- Holds the back sheet of a chain cover off the swinging arm of a tracked robot. Two of these sit side by side, 28 mm apart, for each cover.
- Arm: steel plate with a 9 mm hole.
- Back sheet: aluminium, 2 mm thick, with an 8.4 mm hole; it must stand 18 mm from the arm.
- An M8 screw passes through all three and is tightened fully into a 13 mm hexagon post beyond the sheet.
- The cover weighs under 1 kg, but gets knocked by stones.
- Mud and washing.
- 800 a year.

The screw's clamping force goes through this ring, so it needs enough face on both neighbours. At 14 mm outside, with 0.3 mm chamfers, the face is 13.4 mm across. That reaches 2.2 mm beyond the arm's 9 mm hole all round, and backs the hexagon post on the far side of the soft aluminium sheet.

The bore is 8.2 mm, close on the M8 screw, so the ring stays centred over the larger hole while the fitter holds it. The length is 18 mm, the distance asked for.

Free-cutting steel suits a plain ring that a bar lathe turns and parts off in one go. Zinc plating is enough against the wet, since nothing rubs on it.

The part in build123d (millimetres):

```python
"""Cover spacer. Between the rear arm and the cover's back"""

import math
from build123d import *

SLIP = 0.2
COVER_SPACER_L = 18
ON_FLOOR = (Align.CENTER, Align.CENTER, Align.MIN)


def rims(part, diameter, *levels):
    """The circular edges of that diameter about the z axis, at those levels."""
    return [e for e in part.edges().filter_by(GeomType.CIRCLE)
            if abs(2 * e.radius - diameter) < 0.01 and math.hypot(e.arc_center.X, e.arc_center.Y) < 0.01 and any(abs(e.arc_center.Z - z) < 0.01 for z in levels)]


bore = 8 + SLIP
outside = 14
length = COVER_SPACER_L
edge = 0.3

with BuildPart() as sleeve:
    Cylinder(outside / 2, length, align=ON_FLOOR)
    Hole(bore / 2)
    if edge:
        chamfer(rims(sleeve, outside, 0, length) + rims(sleeve, bore, 0, length), edge)

result = sleeve.part
```
